Between a jack's worm barrel and its motor sits this connecting piece, which also locates the worm's bearing and seals the shaft. From the barrel's end face outward, the motor's mounting face lies at 37.5 mm and the worm's 25 mm shaft end reaches 35.5 mm. The bearing's outer ring sits 5.5 mm inside the 42 mm barrel bore and pushes with 2 kN. The barrel has three M6 tapped holes on a 53 mm circle, one at the top; the seal is 35 x 7 mm. The motor weighs 7 kg and has an IEC 71 B5 face: 160 mm flange, 110 j6 spigot 3.5 mm high, four 10 mm holes on 130 mm at 45 degrees. The jack's base stands out 10.5 mm past the barrel face, with its top 33 mm below the shaft axis. Output is 1,000 a year.

The small barrel and the 160 mm motor flange call for a flared, hollow shape, which sand casting gives directly. Cast iron suits the load: the overhung motor makes only about 9 N m.

At the barrel end a 41.97 mm spigot, 5.5 mm long, reaches the bearing ring. The seal sits in a 35 mm bore behind it. The floor is 16 mm thick, with a faced 66 mm pad inside for the heads of three M6 screws. They have to go in from inside because the flare covers their circle.

At the motor end the flange is 9 mm thick with four M8 threads and a 110.05 mm register 4 mm deep, so the standard spigot enters without bottoming. A notch round the jack's base leaves 1.5 mm above it and past its edge. The flange has a flat 60 mm below the axis.

CAD program (FreeCAD, mm):

```python
"""Motor bell."""

import math
import FreeCAD as App
import Part
from FreeCAD import Vector

DRAFT = 1.2
STOCK = 2.5
PRINT = 10
EDGE = 0.5                                  # broken edges
CENTRING = 0.03
WORM_Z = 45
FREE_BEARING = (20, 42, 15)                 # ISO 355, 32004, at the barrel's other end; the bearing at the bell is 42 outside too
SEAL_D, SEAL_W = 35, 7                      # DIN 3760
BARREL_BORE, CUP_X = FREE_BEARING[1], 45
SPIGOT_D = BARREL_BORE - CENTRING
BASE_W = 122
BASE_T = 12.5
BARREL_L = 101
END_CIRCLE = 53
END_BOLTS = 3
BOLT_HOLE = 6.6
FLANGE_D, FLANGE_T, FLANGE_CIRCLE, FLANGE_BOLT, REGISTER_D, REGISTER_DEPTH = 160, 9, 130, 8, 110, 4
BELL_L, BELL_FLAT, NECK_D, NECK_L, DOME_D, DOME_R, BAND_D, BAND_L = 37.5, 60, 69, 3.5, 106, 25, 109, 3
BELL_FLOOR, BELL_PAD, BELL_ROOM, BELL_THROAT = 16, 66, 84, 27
BELL_SPIGOT, BELL_BACK = BARREL_L / 2 - CUP_X, BELL_L - FLANGE_T
REGISTER_F7 = REGISTER_D + 0.05             # the standard spigot keeps its size, so this fit is in the hole
BELL_REGISTER = [(REGISTER_F7 / 2 + EDGE, BELL_L), (REGISTER_F7 / 2, BELL_L - EDGE), (REGISTER_F7 / 2, BELL_L - REGISTER_DEPTH),
                 (BELL_PAD / 2, BELL_L - REGISTER_DEPTH), (BELL_PAD / 2, BELL_FLOOR), (BELL_THROAT / 2, BELL_FLOOR)]
BELL_SEAL_SEAT = [(SEAL_D / 2 + EDGE, -BELL_SPIGOT), (SEAL_D / 2, 1 - BELL_SPIGOT), (SEAL_D / 2, SEAL_W), (BELL_THROAT / 2, SEAL_W)]
NOTCH_Y, NOTCH_Z = BASE_T + 1 - WORM_Z, (BASE_W - BARREL_L) / 2 + 1.5


def polar(radius, count, start_angle):
    angles = [math.radians(start_angle + 360 * i / count) for i in range(count)]
    return [Vector(radius * math.cos(a), radius * math.sin(a), 0) for a in angles]


def end_bolts():
    return polar(END_CIRCLE / 2, END_BOLTS, 90)


def flange_bolts():
    return polar(FLANGE_CIRCLE / 2, 4, 45)


def line(*points):
    """Straight edges through (radius, height) points or vectors."""
    return Part.makePolygon([p if isinstance(p, Vector) else Vector(p[0], 0, p[1]) for p in points]).Edges


def arc(points):
    return Part.Arc(*points).toShape()


def turn(edges):
    """Revolve a closed profile about Z."""
    return Part.Face(Part.Wire(edges)).revolve(Vector(0, 0, 0), Vector(0, 0, 1), 360)


def corner_fillet(before, corner, after, radius):
    """Start, middle and end of the fillet between two straight lines."""
    before, corner, after = [Vector(x, 0, z) for x, z in (before, corner, after)]
    u, v = (before - corner).normalize(), (after - corner).normalize()
    half = u.getAngle(v) / 2
    setback = radius / math.tan(half)
    inward = (u + v).normalize()
    return [corner + u * setback, corner + inward * (radius / math.sin(half) - radius), corner + v * setback]


def dome_fillet(corner, end, centre, radius):
    """Points of the fillet between the dome and the line from corner to end, from the line to the dome."""
    along = (end - corner).normalize()
    out = along.cross(Vector(0, 1, 0))
    if out.dot(corner - centre) < 0:
        out = out * -1
    start = corner + out * radius - centre
    b = start.dot(along)
    t = -b + math.sqrt(b ** 2 - start.dot(start) + (DOME_R + radius) ** 2)
    middle = centre + start + along * t
    return [corner + along * t,
            middle + (corner - middle).normalize() * radius,
            centre + (middle - centre) * (DOME_R / (DOME_R + radius))]


def bell_casting():
    """The bell's outside with its stock. It parts at the flange's face."""
    band, back, face, foot = BELL_BACK - BAND_L, BELL_BACK - STOCK, BELL_L + STOCK, -BELL_SPIGOT - STOCK
    spigot, rim = BARREL_BORE / 2 + STOCK, FLANGE_D / 2 + STOCK

    neck, shoulder = Vector(NECK_D / 2, 0, NECK_L), Vector(DOME_D / 2, 0, band)
    chord = shoulder - neck
    inward = chord.cross(Vector(0, 1, 0)).normalize()
    centre = (neck + shoulder) * 0.5 + inward * math.sqrt(DOME_R ** 2 - (chord.Length / 2) ** 2)

    at_band = dome_fillet(shoulder, Vector(rim - 0.5, 0, back), centre, 2)
    at_neck = dome_fillet(neck, Vector(NECK_D / 2 - 0.3, 0, -STOCK), centre, 2)
    at_spigot = corner_fillet((spigot, foot), (spigot + 0.5, -STOCK), (NECK_D / 2 - 0.3, -STOCK), 2)

    edges = [arc(at_band[::-1])]
    edges += line(at_band[0], (rim - 0.5, back), (rim, face), (0, face), (0, foot), (spigot, foot), at_spigot[0])
    edges.append(arc(at_spigot))
    edges += line(at_spigot[2], (NECK_D / 2 - 0.3, -STOCK), at_neck[0])
    edges.append(arc(at_neck))
    edges.append(arc([at_neck[2], centre - inward * DOME_R, at_band[2]]))
    casting = turn(edges)

    size = 2 * FLANGE_D
    keep = Part.makeBox(size, size, size, Vector(-size / 2, -size / 2, 0))
    keep.Placement = App.Placement(Vector(0, -BELL_FLAT, BELL_L),
                                   App.Rotation(Vector(0, 0, 1), Vector(0, 1, math.tan(math.radians(DRAFT)))))
    return casting.common(keep)


def bell_core():
    """The room round the worm's shaft end, with its print."""
    face, floor = BELL_L + STOCK, BELL_FLOOR + STOCK
    corner = corner_fillet((0, floor), (BELL_ROOM / 2, floor), (BELL_ROOM / 2 + 1, face), 9)
    edges = [arc(corner)]
    edges += line(corner[2], (BELL_ROOM / 2 + 1, face), (BELL_ROOM / 2, face + PRINT), (0, face + PRINT), (0, floor), corner[0])
    return turn(edges)


bell = bell_casting().cut(bell_core())

# the turned faces
turned = [*BELL_SEAL_SEAT[::-1], (SPIGOT_D / 2 - EDGE, -BELL_SPIGOT), (SPIGOT_D / 2, EDGE - BELL_SPIGOT), (SPIGOT_D / 2, 0), (BAND_D / 2, 0), (BAND_D / 2, BELL_BACK),
          (FLANGE_D / 2 - EDGE, BELL_BACK), (FLANGE_D / 2, BELL_BACK + EDGE), (FLANGE_D / 2, BELL_L - EDGE), (FLANGE_D / 2 - EDGE, BELL_L), *BELL_REGISTER]
bell = bell.common(turn(line(*turned, turned[0])))

# clears the base
bell = bell.cut(Part.makeBox(FLANGE_D, FLANGE_D, BELL_L, Vector(-FLANGE_D / 2, NOTCH_Y - FLANGE_D, NOTCH_Z - BELL_L)))

below = Vector(0, 0, -BELL_L)
for p in end_bolts():
    bell = bell.cut(Part.makeCylinder(BOLT_HOLE / 2, 3 * BELL_L, p + below))
for p in flange_bolts():
    bell = bell.cut(Part.makeCylinder(FLANGE_BOLT / 2, 3 * BELL_L, p + below))

result = bell.removeSplitter()
Part.show(result)
```
